- Name label for the top of a servo's gear cover.
- It sits in a flat recess, 8.0 x 13.8 mm with 0.9 mm corner radii, 0.15 mm deep. Datum: the recess's centre and floor.
- The surface is moulded glass-filled nylon, slightly warm in use.
- Fingers and tools brush across it, so no edge should stand up to be caught.
- Stuck on by hand at the end of assembly, without a jig.
- One per servo, 200,000 a year.

An edge that stands above the recess gets picked off, so thickness comes first. Self-adhesive PET film of 0.1 mm lies 0.05 mm below the surrounding face.

It is placed by hand, so it needs some room to drop in: 7.8 x 13.4 mm leaves 0.1 mm a side across the short way and 0.2 mm along the long way. The corners have the recess's own 0.9 mm radius, and round corners lift less readily than sharp ones. The outline is a plain rounded rectangle, die-cut from the roll.

The part in build123d (millimetres):

```python
"""Top label."""

from build123d import *

LABEL_T, LABEL_R = 0.1, 0.9
TOP_LABEL_L, TOP_LABEL_W = 7.8, 13.4
length = TOP_LABEL_L
width = TOP_LABEL_W

with BuildPart() as film:
    with BuildSketch():
        RectangleRounded(length, width, LABEL_R)
    extrude(amount=LABEL_T)

result = film.part
```
